Students watch their tubes through this cover while the bath below runs at 95 °C in damp air; they lift it off with one gloved hand. It stands loose in a gutter whose outer edge is 105.6 x 83.5 mm in plan, with a bowed front; it reaches 48.5 mm in front of the bath's centre and 35 mm behind it. Ten ribs, 1.8 mm thick and 4.7 mm high, cross the gutter and leave a 2 mm channel outside their ends; four of them are at x ±34.6 from the bath's centre, front and rear. Tube caps reach 24 mm above the gutter's floor, within x ±33.5 and y ±22.1. The whole heater may be 110 mm high, and the gutter's floor is at 63. Condensate must end in the gutter. Yearly need: 10,000, wiped cold with 70% ethanol.

Clear, hot and damp rules out acrylic, which would be near its softening point. Polycarbonate holds its shape, and moulding gives a polished hood in one piece.

The hood is 46 mm high. Its roof is 2 mm thick at the ridge, measured upright, thickens toward its edge and leaves at least 8 mm over the tallest caps. All walls lean inward, so water runs down them into the gutter and the hood leaves its mould. They are 2.2 mm thick, measured level, thinned to 1.4 mm at the rim to stand in the 2 mm channel with play on both sides.

Four forks inside the rim straddle the ribs at x ±34.6. Their slots narrow from 4.4 to 2.6 mm, so a cover set down a millimetre sideways still finds the ribs.

Three ribs on each side, 40 mm long and about 1 mm proud, give a glove some hold on the leaning wall. Their undersides are steep, so they need no slide.

A flat roof would lie over all the caps and drip on them. This one rises 12 mm to a ridge, 52 mm long, that runs from side to side. Its front and rear halves climb those 12 mm over 24.75 mm, which is 26°, and its ends and corners slope at 25° or more, so drops run to the walls and down into the gutter. The ridge is 2 mm wide, narrower than a drop that is heavy enough to fall. The heater is 109 mm high, within the 110 mm allowed.

The model, in FreeCAD:

```python
"""Cover."""

import math

import FreeCAD as App
import Part
from FreeCAD import Vector

RIM = (104.8, -48.1, 34.6, 330, 5, 9.6)
KNEE = (101.2, -45.8, 33.4, 330, 5, 9)
ROOF = (79, -24, 27.5, 500, 5, 7)
RIDGE = (52, 0.75, 2.75, 1000, 0.5, 0.5)
GUTTER_Z = 63
RIB_X = 34.6
KNEE_Z, ROOF_Z, COVER_WALL, RIM_WALL = 68, 97, 2.2, 1.4
RIDGE_H = 12  # above the roof's edge: slopes of 25 degrees or more lead drops to the walls
GRIP_L, GRIP_ZS = 40, (77.5, 83.5, 89.5)
FORK_W, FORK_MOUTH, FORK_SLOT = 6.6, 4.4, 2.6


def bowed(z, width, front, rear, bow, front_r, rear_r, inset=0):
    side, back = width / 2 - inset, rear - inset
    bow_y, bow_r = front + bow, bow - inset
    front_r, rear_r = front_r - inset, rear_r - inset

    # the front corner touches the side and the bow from within
    corner_x = side - front_r
    corner_y = bow_y - math.sqrt((bow_r - front_r) ** 2 - corner_x ** 2)
    angle = math.atan2(corner_y - bow_y, corner_x)
    diagonal = rear_r * math.sqrt(0.5)
    right = [
        (bow_r * math.cos(angle), bow_y + bow_r * math.sin(angle)),
        (corner_x + front_r * math.cos(angle / 2), corner_y + front_r * math.sin(angle / 2)),
        (side, corner_y),
        (side, back - rear_r),
        (side - rear_r + diagonal, back - rear_r + diagonal),
        (side - rear_r, back),
    ]
    r = [Vector(x, y, z) for x, y in right]
    l = [Vector(-x, y, z) for x, y in right]
    curves = [
        Part.Arc(l[0], Vector(0, front + inset, z), r[0]),
        Part.Arc(r[0], r[1], r[2]),
        Part.LineSegment(r[2], r[3]),
        Part.Arc(r[3], r[4], r[5]),
        Part.LineSegment(r[5], l[5]),
        Part.Arc(l[5], l[4], l[3]),
        Part.LineSegment(l[3], l[2]),
        Part.Arc(l[2], l[1], l[0]),
    ]
    return Part.Wire([c.toShape() for c in curves])


def hood(inset=0, top=ROOF_Z, rim_inset=None):
    """The cover as a solid, or the room inside it."""
    rise = (top - KNEE_Z) / (ROOF_Z - KNEE_Z)
    roof = [a + (b - a) * rise for a, b in zip(KNEE, ROOF)]
    by = rim_inset or inset
    lower = Part.makeLoft([bowed(GUTTER_Z, *RIM, by), bowed(KNEE_Z, *KNEE, by)], True, True)
    sections = [bowed(KNEE_Z, *KNEE, inset), bowed(top, *roof, inset), bowed(top + RIDGE_H, *RIDGE)]
    upper = Part.makeLoft(sections, True, True)
    return lower.fuse(upper).removeSplitter()


def round_top(shape, top, radius):
    """Round the edge between the walls and the roof."""
    return shape.makeFillet(radius, [e for e in shape.Edges if abs(e.CenterOfMass.z - top) < 0.01])


def bar(points, x, z, length):
    """A profile in XZ, drawn about (x, z) and extruded evenly to both sides of y = 0."""
    corners = [Vector(x + px, -length / 2, z + pz) for px, pz in points]
    return Part.Face(Part.makePolygon(corners + corners[:1])).extrude(Vector(0, length, 0))


rise = KNEE_Z - GUTTER_Z
forks = []  # each straddles a rib of the housing, and its flared mouth finds the rib
for x in (-RIB_X, RIB_X):
    outer, slot = [
        bar([(-mouth / 2, 0), (mouth / 2, 0), (top / 2, rise), (-top / 2, rise)], x, GUTTER_Z, 120)
        for mouth, top in ((FORK_W, FORK_W + 0.2), (FORK_MOUTH, FORK_SLOT))
    ]
    forks.append(outer.cut(slot))
forks = forks[0].fuse(forks[1]).cut(hood(COVER_WALL))

room = round_top(hood(COVER_WALL, ROOF_Z - 2, RIM_WALL), ROOF_Z - 2, 1)
room = room.cut(forks)

cover = round_top(hood(), ROOF_Z, 2.5)
grips = []  # steep underneath, so that they leave the mould
for z in GRIP_ZS:
    x = (KNEE[0] + (ROOF[0] - KNEE[0]) * (z - KNEE_Z) / (ROOF_Z - KNEE_Z)) / 2
    grip = bar([(-1.5, 1.8), (-0.2, -2.2), (0.84, -2.2), (0.76, 1.3)], x, z, GRIP_L)
    grip = grip.makeFillet(1.2, [e for e in grip.Edges if abs(e.CenterOfMass.z - z - 1.3) < 0.01])
    grips += [grip, grip.mirror(Vector(0, 0, 0), Vector(1, 0, 0))]
cover = cover.multiFuse(grips).removeSplitter()

result = cover.cut(room).removeSplitter()
Part.show(result)
```
